This cover closes the back of a robot's head, 1,000 a year, and tilts with it 25° up and 15° down; positions are from the tilt axis, y back and z up, in mm. It continues a face rim 255 wide and 188 high with 33 corners, centred at z = 63 and ending at y = −33, and is held by M3 screws on four standoffs that end at y = −11, at x = ±107 and z = 25 and 108. A neck 55 wide and up to 52 deep, with a screw head 1.65 proud on each side 25 under the axis, rises into it from below, a collar 96 across and 6 thick is glued to its underside round the neck, the shoulders lie 42 under the axis, a microphone disc 92 across sits on top at y = 16 with one lead going inside, and visitors may push the head with 50 N.

Pushes and knocks call for a tough plastic, so I mould it in PC-ABS with an even 2.5 mm wall, 2.1 mm round the screw wells, drawn backward. The body narrows to the rear, which gives the sides their draft, and the top falls 2.5° and stays flat for the microphone disc.

The underside matters most. If it were level, its rear edge would swing to 57 mm below the axis at 25° up and hit the shoulders at 42. Rising at 14°, it reaches only 34 mm, and the collar under it 38 mm. A notch from the front edge back to y = 38 lets the neck in. It narrows from 62 to 59 mm toward its end, at least 2 mm clear of the neck on each side, and 1.3 mm clear of its screw heads.

Four wells sink the screws from behind onto the standoffs, so short M3 screws do and their heads lie deep. A 12 mm hole under the disc passes the microphone lead; it is drilled after moulding, since it runs across the draw.

The part in build123d (millimetres):

```python
"""Head shell."""

import math
from bisect import bisect
from build123d import *

SIDES = (1, -1)  # left, right
FRONT = (0, -1, 0)
BACK = (0, 1, 0)
LEFT = (1, 0, 0)
CLEAR = {2.5: 2.9, 3: 3.4, 4: 4.5, 5: 5.5, 6: 6.6}  # clearance holes by thread
SEAM = 0.6  # twice the gap between this shell and the face rim


def both(points):
    """Points on the left, and their twins on the right."""
    return [(side * p[0], *p[1:]) for side in SIDES for p in points]


HEAD_H = 188
HEAD_CORNER = 33
HEAD_MID = 63
FACE_Y = -44
RIM_DEPTH = 11
HEAD_WALL = 2.5
MIC_LEAD_D = 12
HEAD_ROWS = [(-33, 127.5), (-15, 122.5), (5, 112), (25, 94), (42, 75), (56, 56), (68, 36)]  # depth, half width
HEAD_TOP_SLOPE, HEAD_BOTTOM_SLOPE = 2.5, 14
MIC_CAP_Y = 16
THROAT_W, THROAT_BACK = 60, 38
HEAD_FRAME_Y = -31
HEAD_STANDOFF_H = 20
HEAD_SCREWS = both([(107, 25), (107, 108)])
HEAD_TOP = Plane((0, FACE_Y + RIM_DEPTH, HEAD_MID + HEAD_H / 2)).rotated((-HEAD_TOP_SLOPE, 0, 0))
HEAD_BOTTOM = Plane((0, FACE_Y + RIM_DEPTH, HEAD_MID - HEAD_H / 2)).rotated((HEAD_BOTTOM_SLOPE, 0, 0))
MIC_SEAT = HEAD_TOP.location * Pos(0, MIC_CAP_Y - FACE_Y - RIM_DEPTH)


def peg(at, way, d, length, draft=0):
    """A round pin that is d across where it starts, and widens by its draft."""
    plane = Plane(at, z_dir=way)
    if not draft:
        return Solid.make_cylinder(d / 2, length, plane)
    ends = ((d / 2, plane), (d / 2 + length * math.tan(math.radians(draft)), plane.offset(length)))
    return Solid.make_loft([Wire([Edge.make_circle(r, end, a, a + 120) for a in (0, 120, 240)]) for r, end in ends], True)


def drill(plane, points, d, depth):
    """Plain holes from the plane along its normal."""
    add([peg(plane.from_local_coords((*p, 0)), plane.z_dir, d, depth) for p in points], mode=Mode.SUBTRACT)


def row_at(rows, at):
    """A row between the given ones, on curves that never overshoot them."""
    steps = [b[0] - a[0] for a, b in zip(rows, rows[1:])]
    rates = [[(v - u) / h for u, v in zip(a, b)] for a, b, h in zip(rows, rows[1:], steps)]
    slopes = [rates[0], *([2 * p * q / (p + q) if p * q > 0 else 0 for p, q in zip(a, b)] for a, b in zip(rates, rates[1:])), rates[-1]]
    k = min(max(bisect([r[0] for r in rows], at) - 1, 0), len(steps) - 1)
    h, t = steps[k], (at - rows[k][0]) / steps[k]
    return [(1 + 2 * t) * (1 - t) ** 2 * a + t * (1 - t) ** 2 * h * p + t * t * (3 - 2 * t) * b + t * t * (t - 1) * h * q
            for a, b, p, q in zip(rows[k], rows[k + 1], slopes[k], slopes[k + 1])]


def head_body(inset=0):
    """The head's back: flat on top for the microphones, rising underneath so that it can look up, with four screw wells."""
    first, last, sections = HEAD_ROWS[0][0] + SEAM / 2 - bool(inset), HEAD_ROWS[-1][0] - inset, []
    for k in range(13):
        y = first + (last - first) * k / 12
        half = row_at(HEAD_ROWS, y)[1] - inset * math.hypot(1, (row_at(HEAD_ROWS, y + 1)[1] - row_at(HEAD_ROWS, y - 1)[1]) / 2)
        run = y - HEAD_ROWS[0][0]
        top = HEAD_TOP.origin.Z - run * math.tan(math.radians(HEAD_TOP_SLOPE)) - inset
        bottom = HEAD_BOTTOM.origin.Z + run * math.tan(math.radians(HEAD_BOTTOM_SLOPE)) + inset
        with BuildSketch(Plane((0, y, (top + bottom) / 2), x_dir=LEFT, z_dir=FRONT)) as section:
            RectangleRounded(2 * half, top - bottom, HEAD_CORNER - inset - 7 * k / 12)
        sections.append(section.sketch.face().outer_wire())
    floor = HEAD_FRAME_Y + HEAD_STANDOFF_H + HEAD_WALL - inset
    return Solid.make_loft(sections).cut(*[peg((x, floor, z), BACK, 8 + 1.6 * inset, 50, 1.5) for x, z in HEAD_SCREWS])


def throat():
    """The notch in the head's underside through which the neck rises."""
    with BuildPart() as notch:
        with BuildSketch(Plane.XY.offset(-50)) as outline:
            Polygon((-THROAT_W / 2 - 1.5, -50), (THROAT_W / 2 + 1.5, -50), (THROAT_W / 2 - 0.5, THROAT_BACK), (0.5 - THROAT_W / 2, THROAT_BACK), align=None)
            fillet(outline.vertices().group_by(Axis.Y)[-1], 3)
        extrude(amount=50)
    return notch.part


def head_moulding():
    with BuildPart() as shell:
        add(head_body())
        add(head_body(HEAD_WALL), mode=Mode.SUBTRACT)
        add(throat(), mode=Mode.SUBTRACT)
        add([peg((x, HEAD_FRAME_Y + HEAD_STANDOFF_H, z), BACK, CLEAR[3], HEAD_WALL) for x, z in HEAD_SCREWS], mode=Mode.SUBTRACT)
    return shell.part


with BuildPart() as shell:
    add(head_moulding())
    drill(Plane(MIC_SEAT).offset(-5), [(0, 0)], MIC_LEAD_D, 6)  # for the microphones' lead

result = shell.part
```
